Design the main part of a roller bearing's cage, which spaces thirteen rollers evenly and keeps them on the inner ring when the outer ring is off. Measured from the bearing's axis and mid-plane, the rollers are 16 mm in diameter, 19 mm long, and centred on a circle of 80.98 mm. The part must slide over them along the axis. It has room between ribs of 70.5 mm diameter and a raceway of 97 mm, and up to 13.5 mm above the mid-plane. A flat ring closes the row from below, its upper face 9.6 mm under the mid-plane. Thirteen knurled steel rivets of 2 mm hold that ring; their feet are pressed in on an 83 mm circle, midway between rollers, and are headed against this part. It turns at up to 1,600 rpm in gear oil at 100 °C, sometimes poorly lubricated. 20,000 are made yearly.

Pockets open at the lower face let the part slide over the rollers. They are round, 16.2 mm across, and stop at a 3 mm back that is 9.6 mm above the mid-plane. This leaves 0.2 mm of play across and along a roller. With an outside diameter of 89 mm the pocket mouths narrow to 14.7 mm, so a roller cannot drop out. The inside is 74.5 mm, 2 mm clear of the ribs.

The bars are 3.2 mm thick at the waist. The rivet seats lie outside it, with 0.88 mm of brass beside each, or 0.73 mm at the mouth. They are 1.9 mm in diameter, so the 2 mm knurl bites, and 7 mm deep with a flat floor to back the rivet. A 2.2 mm countersunk mouth guides it in.

CW617N brass cuts freely and runs well on steel when oil is short. A ring is turned, then bar ends, seats and pockets are cut in one set-up, and the part is tumbled to deburr it.

The model, in CadQuery:

```python
"""Cage comb."""

import cadquery as cq

OUTER_RACE = 97
RADIAL_PLAY = 0.04  # ISO 5753 group N, set by choosing the rollers' size group
ROLLERS = 13
ROLLER_D = 16
ROLLER_L = 19
CAGE_OD = 89
CAGE_ID = 74.5
CAGE_SIDE = 3  # thickness of the comb's back, and of the cover
CAGE_CHAMFER = 0.2
POCKET_PLAY = 0.2  # across and along a roller
RIVET_CIRCLE = 83  # outside the waist of the bars
SEAT_D = 1.9  # hole in the bar, which the knurl bites into
SEAT_MOUTH = 2.2
SEAT_DEPTH = 7  # the flat floor backs the rivet while it is headed
INNER_RACE = OUTER_RACE - 2 * ROLLER_D - RADIAL_PLAY
PITCH_R = (OUTER_RACE + INNER_RACE) / 4
POCKET_D = ROLLER_D + POCKET_PLAY
POCKET_L = ROLLER_L + POCKET_PLAY
PITCH_ANGLE = 360 / ROLLERS
BAR_END = -POCKET_L / 2

bar_ends = cq.Workplane("XY", origin=(0, 0, BAR_END))
seat_mouths = cq.Workplane(cq.Plane((0, 0, BAR_END), (1, 0, 0), (0, 0, -1)))

comb = (
    cq.Workplane("XY", origin=(0, 0, BAR_END))
    .circle(CAGE_OD / 2)
    .circle(CAGE_ID / 2)
    .extrude(POCKET_L + CAGE_SIDE)
    .edges(">Z")
    .chamfer(CAGE_CHAMFER)
    .copyWorkplane(bar_ends)
    .polarArray(PITCH_R, 0, 360, ROLLERS)
    .circle(POCKET_D / 2)
    .cutBlind(POCKET_L)
    # a rivet seat in each bar
    .copyWorkplane(seat_mouths)
    .polarArray(RIVET_CIRCLE / 2, PITCH_ANGLE / 2, 360, ROLLERS)
    .cskHole(SEAT_D, SEAT_MOUTH, 90, SEAT_DEPTH)
)

result = comb
```
